Seen through the open mouth of a toy raptor, the tongue lies on the lower jaw between two rows of teeth, and also pins the strip that carries those teeth.

- Datum: the front peg hole, at the top face of the tooth strip. A second hole lies 14 mm behind it.
- The strip is 1.4 mm thick with 3.15 mm holes. Below it the ABS jaw's holes are 2.9 mm wide, narrowing to 2.8 mm, and end 6.4 mm below the datum.
- The teeth leave a half width of 5.3 mm at 4 mm ahead of the datum, 6.5 mm at the datum, 9.6 mm at 13 mm behind and 11.2 mm at 19.5 mm behind.
- Front teeth stand 7.5 mm ahead; the throat begins 21.8 mm behind.
- It should rise toward the throat and look fleshy. Children will poke it, and mist will wet it.
- It must stay put when a child pulls at it, with no screw in sight. 100,000 a year.

PVC suits a part that is poked and wetted: water does not harm it, it can be coloured right through, and it takes a solvent cement that also bites on the jaw's ABS.

The outline follows the teeth, widening from under 9 mm near the tip to about 20 mm at the back. Both ends are domed, and a shallow groove, which lowers the crown by about 0.6 mm, runs down the middle.

A solid tongue would sink as it cooled. It is therefore hollow from below, with a wall of about 2.1 mm, and two inner posts carry the pegs.

The pegs are 5.4 mm long, so they pass the 1.4 mm strip and still hold 4 mm in the jaw. At 2.75 mm across the tip they enter easily, and their slight taper closes the gap to a few hundredths for the cement. The flat underside is the parting face, so one straight pull frees skin, hollow and pegs.

CAD program (CadQuery, mm):

```python
"""Tongue. X runs back toward the throat and Z up; the origin lies level with the strip's top face, 14 mm ahead of the front peg hole."""

import math
import cadquery as cq

WALL = 1.8
RIB_DRAFT, SKIN_DRAFT = 0.7, 2.5
LEAD_IN = 0.3  # the chamfer on the pegs' tips
TONGUE_PEGS, PEG = (14, 28), 2.8
GUM = 1.4
TONGUE_ROWS = [(x, -w, x, w, high, 2.4, 2.4, 0.5) for x, w, high in [(7, 4.4, 3.4), (16, 6.5, 5.5), (26, 9, 8.5), (35.3, 10.8, 10.5)]]


def slope(height, draft):
    return abs(height) * math.tan(math.radians(draft))


def post(p, z0, z1, d, draft=RIB_DRAFT):
    """A boss, pin or hole along Z: d across at z1, and wider toward z0 by the draft."""
    return cq.Solid.makeCone(d / 2 + slope(z1 - z0, draft), d / 2, abs(z1 - z0), cq.Vector(*p, z0), cq.Vector(0, 0, math.copysign(1, z1 - z0)))


def stud(p, root, tip, d, draft=RIB_DRAFT):
    """A pivot or peg, d across at its chamfered tip."""
    profile = [
        (0, root),
        (d / 2 + slope(tip - root, draft), root),
        (d / 2, tip - math.copysign(LEAD_IN, tip - root)),
        (d / 2 - LEAD_IN, tip),
        (0, tip),
    ]
    return cq.Workplane("XZ", origin=(*p, 0)).polyline(profile).close().revolve(360, (0, 0, 0), (0, 1, 0))


def distances(steps):
    """The running distance after each step, from 0."""
    marks = [0]
    for step in steps:
        marks.append(marks[-1] + step)
    return marks


def passed(marks, s):
    """How many of the marks lie at or before the distance s."""
    return sum(mark <= s for mark in marks)


def course(rows):
    """A smooth run through the rows: the row at any distance, and the whole length."""
    steps = [(math.dist(a[:2], b[:2]) + math.dist(a[2:4], b[2:4])) / 2 for a, b in zip(rows, rows[1:])]
    marks = distances(steps)
    rates = [[(v - u) / h for u, v in zip(a, b)] for a, b, h in zip(rows, rows[1:], steps)]
    slopes = [rates[0], *([(p + q) / 2 if p and q else 0 for p, q in zip(a, b)] for a, b in zip(rates, rates[1:])), rates[-1]]

    def row(s):
        k = min(max(passed(marks, s) - 1, 0), len(steps) - 1)
        t, h = (s - marks[k]) / steps[k], steps[k]
        return [(1 + 2 * t) * (1 - t) ** 2 * a + t * (1 - t) ** 2 * h * p + t * t * (3 - 2 * t) * b + t * t * (t - 1) * h * q for a, b, p, q in zip(rows[k], rows[k + 1], slopes[k], slopes[k + 1])]

    return row, marks[-1]


def swelling(p, swells):
    """How far the swells lift the skin at the plan point p."""
    total = 0
    for x0, y0, x1, y1, width, height in swells:
        a, d = complex(x0, y0), complex(x1 - x0, y1 - y0)
        total += height * math.exp(-(abs(p - a - d * min(max(((p - a) / d).real, 0), 1)) / width) ** 2)
    return total


def arch(a, b, high, fullness, peak, count, lift, past):
    """One section from a to b as (plan point, height), evenly spaced and leaning in from both ends by the draft."""
    width, lean, fine = abs(b - a), math.tan(math.radians(SKIN_DRAFT)), []
    for k in range(81):
        turn, side = math.pi * (k / 80 - 0.8 * math.sin(k * math.pi / 20) / (4 * math.pi)), k > 40
        rise, half = abs(math.sin(turn)) ** (2 / fullness[side]) * (0 < k < 80), width * (1 - peak if side else peak)
        fine.append(complex(width * peak + (1 if side else -1) * (half - min(lean * high, half / 2) * rise) * abs(math.cos(turn)) ** (2 / fullness[side]), high * rise))
    run = distances(abs(q - p) for p, q in zip(fine, fine[1:]))
    spots = [(min(passed(run, t := run[-1] * k / count), 80) - 1, t) for k in range(count + 1)]
    even = [fine[i] + (fine[i + 1] - fine[i]) * (t - run[i]) / (run[i + 1] - run[i]) for i, t in spots]
    outward = [-1, *(1j * (q - p) / abs(q - p) for p, q in zip(even, even[2:])), 1]
    points = [p + n * lift(a + (b - a) * p.real / width) for p, n in zip(even, outward)]
    for k in range(1, count // 2):
        for i, way in ((k, 1), (count - k, -1)):
            least = points[i - way].real * way + lean / 2 * abs(points[i].imag - points[i - way].imag)
            points[i] = complex(way * max(points[i].real * way, least), points[i].imag)
    points[0], points[-1] = points[0] - past * (1j + lean), points[-1] - past * (1j - lean)
    return [(a + (b - a) * p.real / width, p.imag) for p in points]


def bspline(poles):
    """The clamped cubic B-spline with these control points and evenly spaced knots, drawn through its points at the knots."""
    def near_end(a, b, c):
        return a * (1 / 4) + b * (7 / 12) + c * (1 / 6)

    inner = [(a + b * 4 + c) * (1 / 6) for a, b, c in zip(poles[2:], poles[3:], poles[4:-2])]
    points = [poles[0], near_end(*poles[1:4]), *inner, near_end(*poles[-2:-5:-1]), poles[-1]]
    tangents = [(poles[1] - poles[0]) * 3, (poles[-1] - poles[-2]) * 3]
    return cq.Edge.makeSpline(points, tangents=tangents, parameters=[float(k) for k in range(len(points))], scale=False)


def sculpt(rows, wall=0, depth=5, swells=(), past=1, step=3, count=24):
    """A smooth solid through the rows, above the parting; a room reaches past it.
    depth: the depth of the dome at each end. wall: the room inside."""
    row, length = course(rows)
    deep = depth - wall
    n = max(6, round(1.4 * deep / step))
    tips = [deep * (1 - math.cos(0.14 + k * 1.43 / n)) for k in range(n)]
    start, stop = depth, length - depth
    spans = max(round((stop - start) / step), 2)
    places = [*(wall + v for v in tips), *(start + (stop - start) * k / spans for k in range(spans + 1)), *(length - wall - v for v in tips[::-1])]
    wires = []
    for s in places:
        r, ahead = row(s), row(s + 0.5)
        a, b = complex(*r[:2]), complex(*r[2:4])
        da, db = complex(*ahead[:2]) - a, complex(*ahead[2:4]) - b
        across, top = (b - a) / abs(b - a), a + (b - a) * r[7]
        slant = math.hypot(1, ahead[4] - r[4])
        a, b = [p + way * across * wall * min(abs(d) / max(abs((d / across).imag), 1e-6), 1.6) for p, d, way in ((a, da, 1), (b, db, -1))]
        f = min(math.sqrt(1 - max(1 - v / deep, 0) ** 2) for v in (s - wall, length - wall - s))
        peak, a, b = abs(top - a) / abs(b - a), top + (a - top) * f, top + (b - top) * f
        high = (r[4] - wall * slant) * f
        section = arch(a, b, high, r[5:7], peak, count, lambda p: f * f * swelling(p, swells), past)
        points = [cq.Vector(p.real, p.imag, z) for p, z in section]
        wires.append(cq.Wire.assembleEdges([bspline(points), cq.Edge.makeLine(points[-1], points[0])]))
    below = cq.Workplane("XY", origin=(0, 0, 1 - past)).rect(200, 200).extrude(-20)
    return cq.Workplane(obj=cq.Solid.makeLoft(wires)).cut(below)


room = sculpt(TONGUE_ROWS, WALL + 0.3, past=2, count=12)
for x in TONGUE_PEGS:
    room = room.cut(cq.Workplane(obj=post((x, 0), 12, -2, PEG + 1.2)))

tongue = sculpt(TONGUE_ROWS, swells=[(11, 0, 40, 0, 1.6, -0.7)], step=1.5).cut(room)
for x in TONGUE_PEGS:
    tongue = tongue.union(stud((x, 0), 0, -GUM - 4, PEG - 0.05))

result = tongue
```
